The drive that swings an ROV's arm hangs with its rear end up. Your part closes that end and carries its connectors.

Take the mouth of the housing's neck as datum: 68 mm outside, 60 mm bore. Three M3 threads lie 25 to 31 mm inside, on a 44 mm circle at 120°. The way to them is clear. A circuit board's sockets end 1 mm inside the mouth.

Three connectors go in from above:

- supply: M16 × 1.5, stem 12 mm, body 26 mm
- arm: M12 × 1, stem 7 mm, body 19 mm
- oil: M10 × 1, stem 7 mm, body 17 mm

The supply connector is sealed; the other two are open to the oil in their hoses. The leads have cores up to 3.6 mm thick, which must not bend tighter than 11 mm. They are plugged in with the part held off, and the slack has to go somewhere. Oil inside stands 0.4 bar over the sea, and trapped air must get out. 24 a year.

The slack decides the shape: a cup rather than a lid. Its 56 mm bore leaves 16 mm between the sockets and the floor, enough for an 11 mm bend and the core itself.

It is turned from aluminium, 67.6 mm across, and stands 27 mm out of the neck. A 59.95 mm spigot with an O-ring enters the bore. Only 0.8 mm of wall is left under the groove, which serves because the pressure difference is 0.4 bar.

The floor is 12 mm thick, the length of the supply connector's stem. The three ports sit between the three screws, so bodies and heads stay clear of each other. The screw heads are sunk 7.5 mm, which puts the tips of 50 mm screws 30.5 mm inside the neck. Their holes open into the oil room, so each screw has an O-ring under its head. The bleed hole is in the centre of the floor, the top of the oil room as the drive hangs. But the arm and oil ports reach higher: their 7 mm stems leave 5 mm of open hole. The arm port's air leaves through its connector, with the oil that runs on into the arm. The oil port is where the oil comes in, so up to 0.4 ml of air can stay there, and as drawn the part misses that need. A slot 4 mm wide and 5 mm deep must be milled into the inside of the floor, from the oil port to the bleed hole. It leaves 7 mm of floor, and passes under the tip of a 6 mm bleed screw.

CAD program (CadQuery, mm):

```python
"""Swing cap. The mouth of the neck is at z = -60, and +z runs into the neck; the cap's outer face, its top as the drive hangs, is at z = -87."""

import cadquery as cq

NECK_D = 68
CAVITY_D = 60
STACK_CIRCLE = 44
MOTOR_FLOOR = -29
NECK_END = -60
CAP_BORE = 56
CAP_SCREW_TIP = MOTOR_FLOOR - 0.5
CAP_ANGLES = (0, 120, 240)
SWING_CAP_END, SWING_CAP_FLOOR, SWING_CAP_SCREW = -87, 12, 50
SWING_PORTS = {"supply": (36, 300), "shoulder": (42, 60), "oil": (42, 180)}  # circle and angle
CLEAR = {3: 3.4}
HEAD = {3: 5.5}
SMALL_PORT = 10
ARM_PORT = 12
LARGE_PORT = 16
BLEED = 4  # every oil room has a bleed screw at its top
SLIP = 0.05


def gland(r, z, cord):
    """The corners of an O-ring groove at z in a face of radius r, for 20% of squeeze."""
    root, half = r - 0.8 * cord, round(min(0.68 * cord, cord / 2 + 0.4), 1)
    return [(r, z - half), (root, z - half), (root, z + half), (r, z + half)]


def end_cap(end, floor, screw_length):
    outer, seat, bore = (NECK_D - 0.4) / 2, (CAVITY_D - SLIP) / 2, CAP_BORE / 2
    inner = NECK_END + 4.5
    body = (
        cq.Workplane("XZ")
        .polyline(
            [
                (0, end),
                (outer - 1, end),
                (outer, end + 1),
                (outer, NECK_END),
                (seat, NECK_END),
                *gland(seat, NECK_END + 2, 1.5),
                (seat, inner - 0.5),
                (seat - 0.5, inner),
                (bore, inner),
                (bore, end + floor),
                (0, end + floor),
            ]
        )
        .close()
        .revolve(360, (0, 0), (0, 1))
    )
    outer_face = cq.Plane(origin=(0, 0, end), xDir=(1, 0, 0), normal=(0, 0, -1))
    return (
        body.copyWorkplane(cq.Workplane(outer_face))
        .polarArray(STACK_CIRCLE / 2, CAP_ANGLES[0], 360, len(CAP_ANGLES))
        .cboreHole(CLEAR[3], HEAD[3] + 0.5, CAP_SCREW_TIP - screw_length - end, floor)
    )


part = end_cap(SWING_CAP_END, SWING_CAP_FLOOR, SWING_CAP_SCREW)
base = cq.Workplane("XY", origin=(0, 0, SWING_CAP_END))

for (circle, angle), port in zip(SWING_PORTS.values(), (LARGE_PORT, ARM_PORT, SMALL_PORT)):
    part = part.cut(
        base.polarArray(circle / 2, angle, 360, 1).circle(port / 2).extrude(SWING_CAP_FLOOR)
    )
part = part.cut(base.circle(BLEED / 2).extrude(SWING_CAP_FLOOR))

result = part
```
